The dredging head hangs on two arms, each a pair of 4.76 mm stainless plates whose outer faces are 44 mm apart. We need the piece that carries the pivot bearing through each pair.

Measured from the arm's middle, the hull's cheeks stand at 28.2 mm on each side. Two bronze bushes go in from the ends, each 25 mm outside, 20 mm long under a 2 mm flange of 32 mm diameter. The left arm also needs 3 mm of shims on each side. A 20 mm pin runs through.

The pivot takes up to 13.5 kN and swings through 35°. Both arms must end up in line although the head is a weldment. Silt and brackish water all round. Eighty a year.

Thin plates can't hold bushes, so a tube passes through both and is welded to each. It is turned from stainless 304, the same as the arms.

The length is 46 mm: 1 mm proud of each plate, which gives the weld a ledge. With two 2 mm flanges the stack is 50 mm, and the 56.5 mm between the cheeks leaves room for 3 mm of shims on each side.

Outside it measures 38 mm and inside 25 mm, so the wall is 6.5 mm. The two bushes offer 2 × 20 × 20 mm to the pin, and 13.5 kN presses on them with 17 MPa.

Welding shrinks the bore and tips it. The tube therefore goes in bored undersize and is reamed to 25 mm on the finished head, through a jig that spans both arms. The ends have 0.8 mm chamfers to start the bushes.

The part in CadQuery (millimetres):

```python
"""Pivot boss."""

import cadquery as cq

BOSS_D = 38
BOSS_L = 46
BUSH_D = 25

z0 = -BOSS_L / 2
edge = 0.8

result = (
    cq.Workplane("XY", origin=(0, 0, z0))
    .circle(BOSS_D / 2)
    .circle(BUSH_D / 2)
    .extrude(BOSS_L)
    .edges("%CIRCLE")
    .chamfer(edge)
)
```
